- Front end of a 160 kg robot's forearm. It carries the bend drive; low weight matters.
- Datum: wrist centre, x rearward, z up, bend axis along y.
- Rear joint, x = 905: Ø214 spigot 5 long, 16 M10 threads on Ø262, 10 mm dowel on top.
- Reducer, entering from +y: body Ø172, flange seat y = −123, 16 M8 on Ø192, inner end y = −146.
- Its input shaft: two 42 × 9 bearings and a 42 × 5 seal between y = −174 and −148.
- Motor: 130 square, 195 long, axis at x = 264, flange y = −160, body toward +y. It hangs on a separate plate; a belt outboard joins it to the shaft.
- Belt cover seats at y = −186, connector plate at y = −164, x = 473.
- Cable grommet Ø96 at x = 570, fitted from +y before the motor, within reach of the connector opening.
- Also on it: the reducer's 10 mm dowel at x = −96, z = 0, and its M10×1 grease nipple on top at y = −145; a 6 mm pin along y at x = −116, z = 0, that sets the bend's zero; a clamp for the hand's cables at x = 142, seat y = −96, two M5 32 apart.
- The hand swings ±125°: keep 150 mm radius clear where y > −90, and the path of its barrel, which is 190 across and reaches 245 ahead of the datum.
- Rear joint: 8 kN m bending, 2.4 twist.
- IP54. 200 a year.

Weight at the end of the arm decides the material: A356, sand cast round cores, with 10 mm walls. A curved scoop clears the hand, so the bend drive sits on one cheek.

The motor needs a pocket that opens toward +y, and this cuts the closed section that carries the twist. I thicken the pocket's rear rim with an inner bead so that the twist can pass round the opening. Stress there is still to be tested.

Reducer seat and input bore are finished in one set-up, since the gears depend on their alignment. One Ø42 bore takes both bearings, a circlip and the seal. The motor's window is 137 square and leaves room to shift it for belt tension. A 10 mm bulkhead at x = 570 carries the grommet within reach of the connector opening.

The rear flange is 20 thick with Ø11 clear holes, so the threads of that joint are not in soft aluminium. The reducer's M8 threads are, so I make them 21 deep.

CAD program (FreeCAD, mm):

```python
"""Wrist housing. J4 is the forearm's roll, J5 its bend."""

import math

import FreeCAD as App
import Part
from FreeCAD import Vector


def plane(origin, x_dir, z_dir):
    return App.Placement(origin, App.Rotation(x_dir, z_dir.cross(x_dir), z_dir, "ZXY"))


def level(z, x=0, y=0):
    """A plane that looks up."""
    return plane(Vector(x, y, z), Vector(1, 0, 0), Vector(0, 0, 1))


def side(y, x=0, z=0):
    """A plane that looks toward -y; x and z are drawn on it."""
    return plane(Vector(x, y, z), Vector(1, 0, 0), Vector(0, -1, 0))


def front(x, y=0, z=0):
    """A plane that looks forward; -y and z are drawn on it."""
    return plane(Vector(x, y, z), Vector(0, -1, 0), Vector(-1, 0, 0))


def rear(x, y=0, z=0):
    """A plane that looks backward; y and z are drawn on it."""
    return plane(Vector(x, y, z), Vector(0, 1, 0), Vector(1, 0, 0))


def offset(at, distance):
    return at * App.Placement(Vector(0, 0, distance), App.Rotation())


def reverse(at):
    return at * App.Placement(Vector(0, 0, 0), App.Rotation(Vector(1, 0, 0), 180))


def polar(r, angle):
    return r * math.cos(math.radians(angle)), r * math.sin(math.radians(angle))


def ring(pcd, count, start=0):
    return [polar(pcd / 2, start + 360 * k / count) for k in range(count)]


def corners(u, v, about=(0, 0)):
    return [(about[0] + a * u / 2, about[1] + b * v / 2) for a in (-1, 1) for b in (-1, 1)]


def spots(at, points):
    return [at * App.Placement(Vector(x, y, 0), App.Rotation()) for x, y in points]


CUTTER_R = 10
PITCH = {5: 0.8, 6: 1, 8: 1.25}
TAP_DRILL = {5: 4.2, 6: 5, 8: 6.8}
CLEAR = {10: 11}
STOCK = 3  # machining stock on castings
PORT_D, PORT_PITCH, PORT_THREAD = 10, 1, 11  # for the reducer's grease nipple; the outlet is in the hand, so that new grease drives the old through the reducer
LEAD = 1  # lead-in of each seat
DOWEL_D, DOWEL_L = 10, 20

ELBOW_RISE = 285
FOREARM = 1745
J5_LENGTH, J5_BODY, J5_SEAT = 66, 172, 43
J5_PCD, J5_COUNT, J5_SCREW = 192, 16, 8
J5_OUT, J5_CLOCK = 148, 180
CASE_TO = 0.9
CASE_DEPTH = round(CASE_TO * J5_LENGTH) + 2
CARRIER_GAP, CARRIER_SIDE = 2, 4  # behind and beside a carrier that turns over a milled floor
MOTOR_FRAME, MOTOR_STEP = 130, 14

J4_AT = front(-360, 0, ELBOW_RISE)
J4_TUBE_PCD = 80
J4_GROMMET_BORE, J4_GROMMET_SCREWS, J4_GROMMET_SCREW = 56, ring(J4_TUBE_PCD, 3, 0), 5
HUB_END = 30
TUBE_D = 220
TUBE_L = 450
TUBE_FLANGE = 294
SPIGOT_D = 214
TUBE_NECK = 228
TUBE_SCREWS, TUBE_DOWEL = ring(262, 16, 11.25), [polar(131, 90)]
WRIST_END = FOREARM + J4_AT.Base.x - HUB_END - TUBE_L
WRIST_FLANGE_T, WRIST_WALL = 20, 10
WRIST_ROWS = [(120, -158, 60, -103, 103, 4), (300, -163, 98, -112, 112, 3.5), (400, -158, 104, -112, 112, 3.2), (490, -143, 101, -104, 104, 2.7),
              (580, -119, 98, -97, 97, 2.3), (660, -103, 97, -95, 95, 2.1), (770, -104, 104, -103, 103, 2), (890, -111, 111, -111, 111, 2)]
SCOOP = [(110, -119), (165, -98), (230, -46), (300, 12), (370, 66), (440, 106), (480, 122)]
COVER_Y = -186
COVER_R = 108
COVER_END_R = 98
COVER_L = 290
COVER_RIM = 22
COVER_FACE = side(COVER_Y)
COVER_SCREWS = [(-97, 0), (COVER_L + 87, 0)] + [(x, way * round(97 - x / 29, 1)) for x in (0, 123, 246) for way in (-1, 1)]
SIDE_IN = -119
J5_AT = reverse(side(-80))
BELT_FLOOR, BELT_CENTRES = side(-160), 264
J5_MOTOR = side(BELT_FLOOR.Base.y, BELT_CENTRES)
MOTOR_PLATE_SCREWS = corners(164, 26, (BELT_CENTRES + 4, 0))
MOTOR_WINDOW = MOTOR_FRAME + 7
MOTOR_PLATE = [(BELT_CENTRES + x, z, 24) for x, z in ((76, 0), (51, 51), (-51, 51), (-68, 0), (-51, -51), (51, -51))]
POCKET, POCKET_FLOOR = [(246, 0, 82), (350, 0, 82)], -149
POCKET_BEAD, POCKET_BEAD_R = [(310, -22), (425, 64), (462, 68), (520, 100)], 10  # the inner edge of a bead behind the pocket's rim, which carries the twist of J4 round the opening
J5_BEARING_D, J5_BEARING_T = 42, 9
INPUT_BOSS_D = 64
INPUT_PASSAGE = 36
CIRCLIP_GROOVE = (44.5, 1.85)
INPUT_SHOULDER = reverse(offset(BELT_FLOOR, MOTOR_STEP))
INPUT_BOSS_FACE, CIRCLIP_FACE = offset(reverse(INPUT_SHOULDER), 4), offset(INPUT_SHOULDER, 2 * J5_BEARING_T)
J5_FLOOR = offset(J5_AT, -J5_LENGTH - CARRIER_GAP)  # the floor behind the carrier, milled to its depth from the seat of the case
SERVICE_FACE = side(-164, 473)
SERVICE = [(-55, -50, 16), (55, -36, 16), (55, 36, 16), (-55, 50, 16)]
SERVICE_SCREWS = [(x, z) for x, z, _ in SERVICE]
WRIST_FACE = rear(WRIST_END)
BULKHEAD, WRIST_RIM = reverse(rear(570)), 80  # it holds the harness ahead of the stretch that J4 twists, within reach of the service window; the radius of the bore in the rib ahead of the flange
WRIST_RIBS = (-33, 33)
J5_ZERO_R, J5_ZERO_PIN, J5_ZERO_TAB = 116, 6, (-135, -123)
CLAMP_FACE, CLAMP_SCREWS = reverse(side(-96, 142)), [(0, -16), (0, 16)]
WRIST_BOSSES = [level(116, 385, -18), reverse(level(-116, 385, -18))]
J5_NIPPLE = level(COVER_R, 0, -145)
COVER_RIM_FACE = [(0, 0, COVER_R + 4), (COVER_L, 0, COVER_END_R + 4)]


def placed(at, shape):
    return shape.transformed(at.toMatrix())


def band(circles, inset=0):
    """The face inside a band that runs anticlockwise round circles (x, y, r)."""
    circles = [(Vector(x, y, 0), r - inset) for x, y, r in circles]
    normals = []
    for (a, ra), (b, rb) in zip(circles, circles[1:] + circles[:1]):
        normals.append(math.atan2((b - a).y, (b - a).x) - math.acos((ra - rb) / (b - a).Length))

    def on(k, angle):
        return circles[k][0] + Vector(math.cos(angle), math.sin(angle), 0) * circles[k][1]

    edges = []
    for k in range(len(circles)):
        start, end = normals[k - 1], normals[k]
        turn = (end - start) % math.tau
        edges.append(Part.Arc(on(k, start), on(k, start + turn / 2), on(k, end)).toShape())
        edges.append(Part.LineSegment(on(k, end), on((k + 1) % len(circles), end)).toShape())
    return Part.Face(Part.Wire(edges))


def oval(r1, r2, length, inset=0):
    return band([(0, 0, r1), (length, 0, r2)], inset)


def turned(points):
    """A solid of revolution about z through (radius, z) points."""
    outline = [Vector(r, 0, z) for r, z in points]
    return Part.Face(Part.makePolygon(outline + outline[:1])).revolve(Vector(0, 0, 0), Vector(0, 0, 1), 360)


def slab(at, face, height, edge=0):
    """A face drawn on a plane and raised (or sunk, by a negative height), with its far edges rounded."""
    solid = face.extrude(Vector(0, 0, height))
    if edge:
        solid = solid.makeFillet(edge, [e for e in solid.Edges if abs(e.CenterOfMass.z - height) < 1e-4])
    return placed(at, solid)


def boss(at, r, height, edge=0, taper=5):
    """A round boss with draft, with its far edge rounded."""
    solid = Part.makeCone(r, r - height * math.tan(math.radians(taper)), height)
    if edge:
        solid = solid.makeFillet(edge, [e for e in solid.Edges if abs(e.CenterOfMass.z - height) < 1e-4])
    return placed(at, solid)


def disc(r):
    return Part.Face(Part.Wire(Part.Circle(Vector(0, 0, 0), Vector(0, 0, 1), r).toShape()))


def polygon(points, r=0):
    points = [Vector(x, y, 0) for x, y in points]
    if not r:
        return Part.Face(Part.makePolygon(points + points[:1]))
    arcs = []
    for k, p in enumerate(points):
        u = (points[k - 1] - p).normalize()
        v = (points[(k + 1) % len(points)] - p).normalize()
        half = u.getAngle(v) / 2
        reach = r / math.tan(half)
        arcs.append((p + u * reach, p + (u + v).normalize() * (r / math.sin(half) - r), p + v * reach))
    edges = []
    for a, b in zip(arcs, arcs[1:] + arcs[:1]):
        edges += [Part.Arc(*a).toShape(), Part.LineSegment(a[2], b[0]).toShape()]
    return Part.Face(Part.Wire(edges))


def rect(w, h, r=0, x=0):
    return polygon([(x - w / 2, -h / 2), (x + w / 2, -h / 2), (x + w / 2, h / 2), (x - w / 2, h / 2)], r)


def holes(mouths, d, depth, thread=0, pitch=0):
    drill = (d - pitch if pitch else TAP_DRILL[d]) if thread else d
    r, major = drill / 2, d / 2
    step = [(major, -thread), (r, -thread)] if thread else []
    tool = turned([(0, 1), (major, 1), *step, (r, -depth), (0, -depth - r / math.tan(math.radians(59)))])
    return [placed(p, tool) for p in mouths]


def tapped(mouths, d, thread):
    return holes(mouths, d, thread + math.ceil(3 * PITCH[d]), thread)


def dowel_holes(mouths):
    return holes(mouths, DOWEL_D, DOWEL_L / 2 + 2)


def flat(floor, w, h, height):
    return slab(floor, rect(w, h, CUTTER_R), height)


def rim(floor, circles, width, height):
    """The room over a milled rim that runs round circles."""
    inner = slab(offset(floor, -1), band(circles, width), height + 2)
    return slab(floor, band(circles), height).cut(inner)


def seat(floor, d, inner, height, lead=0):
    r = d / 2
    mouth = [(r, height - lead), (r + lead, height), (r + lead, height + 0.5)] if lead else [(r, height)]
    return placed(floor, turned([(inner / 2, 0), (r, 0), *mouth, (inner / 2, mouth[-1][1])]))


def spline(points, first, last):
    """A cubic spline through points at equal steps of its parameter, with the given end derivatives."""
    n = len(points) - 1
    c, d = [0], [first]
    for i in range(1, n):
        w = 1 / (4 - c[-1])
        d.append(((points[i + 1] - points[i - 1]) * 3 - d[-1]) * w)
        c.append(w)
    rates = [last]
    for i in range(n - 1, 0, -1):
        rates.append(d[i] - rates[-1] * c[i])
    rates = [first, *rates[::-1]]
    poles = [points[0], points[0] + first * (1 / 3)]
    for i in range(1, n):
        bend = (points[i + 1] - points[i]) * 6 - rates[i] * 4 - rates[i + 1] * 2
        poles.append(points[i] - bend * (1 / 6))
    poles += [points[n] - last * (1 / 3), points[n]]
    curve = Part.BSplineCurve()
    curve.buildFromPolesMultsKnots(poles, [4] + [1] * (n - 1) + [4], [float(k) for k in range(n + 1)], False, 3)
    return curve.toShape()


def section(x, y0, y1, z0, z1, n, slope):
    """The outline across X at x; n: 2 an ellipse, 4 nearly square. Both halves lean in from z = 0 by slope, the draft."""
    y, half, edges = (y0 + y1) / 2, (y1 - y0) / 2, []
    for high in (z1, z0):
        lean = slope * abs(high)
        fine = []
        for k in range(401):
            t = k * math.pi / 400
            r = abs(math.sin(t)) ** (2 / n) if 0 < k < 400 else 0
            fine.append(Vector(x, y + (half - lean * r) * math.copysign(abs(math.cos(t)) ** (2 / n), math.cos(t)), high * r))
        run = [0]
        for a, b in zip(fine, fine[1:]):
            run.append(run[-1] + (b - a).Length)
        points, i = [fine[0]], 0
        for k in range(1, 12):
            s = run[-1] * k / 12
            while run[i + 1] <= s:
                i += 1
            points.append(fine[i] + (fine[i + 1] - fine[i]) * ((s - run[i]) / (run[i + 1] - run[i])))
        points.append(fine[-1])
        first, last = [Vector(0, -lean, way * high).normalize() * (run[-1] / 12) for way in (1, -1)]
        edges.append(spline(points, first, last))
    return Part.Wire(edges)


def flowing(rows, start, end, wall=0, count=16):
    """A smooth solid along X from start to end, on curves that pass through the rows and never overshoot them; with wall, the room inside it."""
    rates = [[(v - u) / (b[0] - a[0]) for u, v in zip(a, b)] for a, b in zip(rows, rows[1:])]
    slopes = [rates[0], *([2 * p * q / (p + q) if p * q > 0 else 0 for p, q in zip(a, b)] for a, b in zip(rates, rates[1:])), rates[-1]]
    wires = []
    for x in [start + (end - start) * i / (count - 1) for i in range(count)]:
        k = max(i for i in range(len(rows) - 1) if rows[i][0] <= x)
        h = rows[k + 1][0] - rows[k][0]
        t = min((x - rows[k][0]) / h, 1)
        r = [(1 + 2 * t) * (1 - t) ** 2 * a + t * (1 - t) ** 2 * h * p + t * t * (3 - 2 * t) * b + t * t * (t - 1) * h * q
             for a, b, p, q in zip(rows[k], rows[k + 1], slopes[k], slopes[k + 1])]
        wires.append(section(x, r[1] + wall, r[2] - wall, r[3] + wall, r[4] - wall, r[5], math.tan(math.radians(1.5))))
    return Part.makeLoft(wires, True, False, False, 8)


def scoop(shift=0):
    """What the hand needs to swing in; with shift, a wall more."""
    points = [Vector(x, y, 0) for x, y in SCOOP]
    curve = Part.BSplineCurve()
    curve.interpolate(points)
    back = Part.makePolygon([points[-1], Vector(SCOOP[-1][0], 200, 0), Vector(SCOOP[0][0], 200, 0), points[0]])
    return slab(level(-150, shift, -shift), Part.Face(Part.Wire([curve.toShape(), *back.Edges])), 300)


def wrist_skin():
    flange, neck, x = TUBE_FLANGE / 2, TUBE_NECK / 2, SERVICE_FACE.Base.x
    skin = flowing(WRIST_ROWS, WRIST_ROWS[0][0], WRIST_ROWS[-1][0])
    swell = Part.makeLoft([placed(side(y), band([(COVER_L, 0, r), (x + far, 0, end)]).OuterWire)  # the side swells to the service plate
                           for y, r, far, end in ((SERVICE_FACE.Base.y - STOCK, 95, 36, 56), (-138, 101, 66, 62), (-84, 104, 160, 58))],
                          True, False, False, 8)
    skin = skin.fuse(swell).cut(scoop())
    return skin.fuse([
        slab(offset(COVER_FACE, STOCK), oval(COVER_R, COVER_END_R + 1, COVER_L), COVER_Y - STOCK - SIDE_IN, 4),  # the side that carries J5
        placed(WRIST_FACE, turned([(0, STOCK), (flange, STOCK), (flange, -WRIST_FLANGE_T - 1), (neck + 2, -WRIST_FLANGE_T - STOCK),
                                   (neck - 8, -WRIST_FLANGE_T - 16), (0, -WRIST_FLANGE_T - 16)])),
        slab(side(J5_ZERO_TAB[1], -J5_ZERO_R + 6), rect(30, 18, 6), J5_ZERO_TAB[1] - J5_ZERO_TAB[0]),
        *[slab(side(SIDE_IN - 6), rect(36, 9, 4, COVER_R + 24).rotated(Vector(0, 0, 0), Vector(0, 0, 1), angle), -22, 3) for angle in WRIST_RIBS],
        slab(offset(CLAMP_FACE, STOCK), rect(22, 48, 6), -34),
        *[boss(offset(p, -9), 13, 9, 2) for p in WRIST_BOSSES],
    ])


def collar(at, inner):
    """A wall across the hollow, with a round bore."""
    return placed(at, turned([(inner, 0), (TUBE_D, 0), (TUBE_D, -WRIST_WALL), (inner, -WRIST_WALL)]))


def wrist_room():
    """The hollow with the service window, the motor's pocket and the belt's room."""
    room = flowing(WRIST_ROWS, 335, WRIST_END + 30, WRIST_WALL)
    room = room.cut([scoop(WRIST_WALL - 2), slab(side(POCKET_FLOOR + 1, 335), rect(140, 300), 40)])
    room = room.cut(slab(level(-150), polygon([*POCKET_BEAD, (POCKET_BEAD[-1][0], 150), (POCKET_BEAD[0][0], 150)], POCKET_BEAD_R), 300))
    room = room.fuse([
        slab(side(POCKET_FLOOR), band(POCKET), -290),
        slab(offset(SERVICE_FACE, 20), band([(0.62 * x, 0.62 * z, r) for x, z, r in SERVICE]), -85),
        slab(offset(J5_MOTOR, 10), rect(MOTOR_WINDOW, MOTOR_WINDOW, 14), -30),
        *[slab(offset(BELT_FLOOR, STOCK), outline, 45) for outline in (oval(COVER_R, COVER_END_R, COVER_L, COVER_RIM), band(MOTOR_PLATE, -3))],
    ])
    room = room.cut(collar(BULKHEAD, J4_GROMMET_BORE / 2))
    room = room.cut(collar(offset(WRIST_FACE, -22), WRIST_RIM))
    room = room.cut(boss(BELT_FLOOR, INPUT_BOSS_D / 2, BELT_FLOOR.Base.y - INPUT_BOSS_FACE.Base.y + STOCK))
    return room.fuse(slab(offset(INPUT_BOSS_FACE, STOCK + 1), disc(INPUT_PASSAGE / 2 - STOCK), -45))


def wrist_reducer_room():
    """The cored room for the reducer, with stock on its seats and on its milled floor."""
    depth, floor = CASE_DEPTH - STOCK, J5_LENGTH + CARRIER_GAP - STOCK
    ledge = max(J5_BODY / 2 - 10, J5_OUT / 2 + CARRIER_SIDE) - STOCK
    mouth_r, body_r = (J5_BODY + 10) / 2 + 1 - STOCK, J5_BODY / 2 - STOCK
    return placed(J5_AT, turned([(0, -20), (mouth_r, -20), (mouth_r, STOCK - J5_SEAT), (body_r, STOCK - J5_SEAT),
                                 (body_r, -depth), (ledge, -depth), (ledge - 1, -floor), (0, -floor)]))


CASE_FACE = offset(J5_AT, -J5_SEAT)
TUBE_BACK = front(WRIST_END - WRIST_FLANGE_T)

# the milled faces
WRIST_FACES = [
    rim(COVER_FACE, COVER_RIM_FACE, COVER_RIM + 10, 6),
    rim(BELT_FLOOR, [(x, z, r + 2) for x, z, r in MOTOR_PLATE], 24, 6),
    flat(spots(BELT_FLOOR, [(BELT_CENTRES + 4, 0)])[0], 164, 86, 6),
    flat(spots(SERVICE_FACE, [(14, 0)])[0], 176, 170, 6),
    seat(TUBE_BACK, TUBE_FLANGE + 16, TUBE_NECK + 6, 6),
    flat(CLAMP_FACE, 36, 60, 6),
]

# the seats for the reducer, the input's bearings and the tube
WRIST_SEATS = [
    seat(CASE_FACE, 2 * COVER_R + 8, J5_BODY - 10, 8),
    seat(offset(J5_AT, -CASE_DEPTH), J5_BODY, J5_BODY - 22, CASE_DEPTH - J5_SEAT, LEAD),
    seat(J5_FLOOR, J5_OUT + 2 * CARRIER_SIDE, INPUT_PASSAGE - 12, J5_LENGTH + CARRIER_GAP - CASE_DEPTH + STOCK + 1),
    seat(INPUT_SHOULDER, J5_BEARING_D, 0, J5_FLOOR.Base.y - INPUT_SHOULDER.Base.y, LEAD / 2),
    seat(offset(INPUT_SHOULDER, -5), INPUT_PASSAGE, 0, 5),
    seat(INPUT_BOSS_FACE, INPUT_BOSS_D + 10, 0, 6),
    seat(WRIST_FACE, TUBE_FLANGE + 16, SPIGOT_D - 22, 6),
    seat(offset(WRIST_FACE, -7), SPIGOT_D, SPIGOT_D - 22, 7, LEAD),
]

# the circlip's groove
WRIST_GROOVES = [seat(CIRCLIP_FACE, CIRCLIP_GROOVE[0], INPUT_PASSAGE, CIRCLIP_GROOVE[1])]

WRIST_HOLES = [
    *dowel_holes(spots(CASE_FACE, [polar(J5_PCD / 2, J5_CLOCK)])),
    *tapped(spots(CASE_FACE, ring(J5_PCD, J5_COUNT, 180 / J5_COUNT)), J5_SCREW, 21),
    *holes([side(J5_ZERO_TAB[0], -J5_ZERO_R)], J5_ZERO_PIN, J5_ZERO_TAB[1] - J5_ZERO_TAB[0] + 2),
    *tapped(spots(COVER_FACE, COVER_SCREWS), 5, 13),
    *tapped(spots(SERVICE_FACE, SERVICE_SCREWS), 5, 11),
    *holes(spots(BELT_FLOOR, MOTOR_PLATE_SCREWS), 6, 15, 13),
    *holes(spots(TUBE_BACK, TUBE_SCREWS), CLEAR[10], WRIST_FLANGE_T + 1),
    *dowel_holes([reverse(p) for p in spots(front(WRIST_END), TUBE_DOWEL)]),
    *holes(spots(BULKHEAD, J4_GROMMET_SCREWS), J4_GROMMET_SCREW, WRIST_WALL + 4, WRIST_WALL + 2),
    *tapped(spots(CLAMP_FACE, CLAMP_SCREWS), 5, 11),
    *holes(WRIST_BOSSES, 8, 19, 17),
    *holes([J5_NIPPLE], PORT_D, 32, PORT_THREAD, PORT_PITCH),
]

wrist = wrist_skin().cut([wrist_room(), wrist_reducer_room()])
for tools in (WRIST_FACES, WRIST_SEATS, WRIST_GROOVES, WRIST_HOLES):
    wrist = wrist.cut(tools)

result = wrist.removeSplitter()
Part.show(result)
```
